All the control gear of a battery vehicle should be wired on the bench and lowered into its bay as one unit. Design what it is mounted on.

The bay is 232 mm wide between steel webs, 340 mm long, and open only at the top. Its floor has four M5 threads at x = ±125, y = ±86; these are the datum. The opening above runs only from x = −150 to 151. To be mounted, each from above:

- contactor: M4 at x = −137 and −83, y = −40;
- fuse holder and bus block: M4 at x = −132 and x = −92, y = −8 and 60;
- a 35 mm DIN rail, 210 long, lying across at x = −14: M4 at y = ±55;
- circuit board, 100 × 130: M3 standoffs at 88 × 118 round x = 94, y = 0.

Together they weigh about 2 kg. The tallest unit needs 100 mm above the mounting face, and 135 mm is free above the floor. Dry, with vibration from driving. One per vehicle, 150 a year.

Every screw has to be driven from above, so the mounting face needs captive nuts with room beneath. I bend a 2 mm galvanised sheet into a low bridge: the top is 148 mm wide and 16 mm above the floor, with a foot along each side. The 14 mm under the sheet takes pressed-in M4 nuts and screw ends. The tallest unit then ends 116 mm above the floor.

The feet reach out to ±95 mm. Their four screws at y = ±86 lie outside the raised top and clear of the board, so a long key reaches them with everything mounted. The DIN rail overhangs the top by 31 mm each side and still stays 11 mm off the webs.

The sheet is 294 mm long, enough for the fuse holder at one end and the board at the other, and passes the opening with at least 3 mm to spare at each end. Two kilograms hardly load it, and its folded sides stiffen it against vibration. Galvanised sheet needs no coating after laser cutting and bending in a dry bay.

The model, in CadQuery:

```python
"""Control tray. It is built about the middle of the four floor threads, with the floor at z = 0.

The x places below count from the vehicle's middle; take TRAY_X off them to get the brief's x.
"""

import cadquery as cq

SKIN, SKIN_R = 2, 2  # sheet and its inner bend radius
CLEAR = {3: 3.4, 4: 4.5, 5: 5.5, 6: 6.6, 8: 9}
TRAY_X, TRAY_L, TRAY_RISE, TRAY_HALF, TRAY_FOOT = -316, 294, 16, 74, 95
TRAY_SCREWS = [(TRAY_X + x, y) for x in (-125, 125) for y in (-86, 86)]
CONTACTOR, CONTACTOR_SCREW = (-426, -40), 27
FUSE, BUS, BLOCK_SCREW = (-448, 26), (-408, 26), 34
RAIL_X = -330
RAIL_SCREW = 55
BOARD_X = -222
BOARD_HOLES = (88, 118)


def grid(across, along):
    return [(x * across / 2, y * along / 2) for x in (-1, 1) for y in (-1, 1)]


BLOCK_SCREWS = ([(CONTACTOR[0] + x, CONTACTOR[1]) for x in (-CONTACTOR_SCREW, CONTACTOR_SCREW)]
                + [(x, y + s * BLOCK_SCREW) for x, y in (FUSE, BUS) for s in (-1, 1)])
RAIL_SCREWS = [(RAIL_X, y) for y in (-RAIL_SCREW, RAIL_SCREW)]
BOARD_SCREWS = [(BOARD_X + x, y) for x, y in grid(*BOARD_HOLES)]


def hat(half_top, half_foot, rise, thickness, radius, length):
    """Bent sheet bridge that stands on two feet, centred along x."""
    leg, top = half_top - thickness, rise - thickness
    under = [(-half_foot, 0), (-leg, 0), (-leg, top), (leg, top), (leg, 0), (half_foot, 0)]
    over = [(half_foot, thickness), (half_top, thickness), (half_top, rise),
            (-half_top, rise), (-half_top, thickness), (-half_foot, thickness)]

    def is_bend(edge):
        return abs(edge.Center().y) < half_top + 0.01

    def is_inner(edge):
        return 0.01 < edge.Center().z < rise - 0.01

    return (
        cq.Workplane("YZ")
        .polyline(under + over).close()
        .extrude(length / 2, both=True)
        .edges("|X").filter(lambda e: is_bend(e) and is_inner(e)).fillet(radius)
        .edges("|X").filter(lambda e: is_bend(e) and not is_inner(e)).fillet(radius + thickness)
    )


CLINCH_HOLE = {3: 4.2, 4: 5.4, 5: 6.4, 6: 8.7}

tray = hat(TRAY_HALF, TRAY_FOOT, TRAY_RISE, SKIN, SKIN_R, TRAY_L)
for places, size in ((TRAY_SCREWS, CLEAR[5]), (BLOCK_SCREWS + RAIL_SCREWS, CLINCH_HOLE[4]), (BOARD_SCREWS, 4.2)):
    holes = (
        cq.Workplane("XY")
        .pushPoints([(x - TRAY_X, y) for x, y in places])
        .circle(size / 2)
        .extrude(TRAY_RISE)
    )
    tray = tray.cut(holes)

result = tray
```
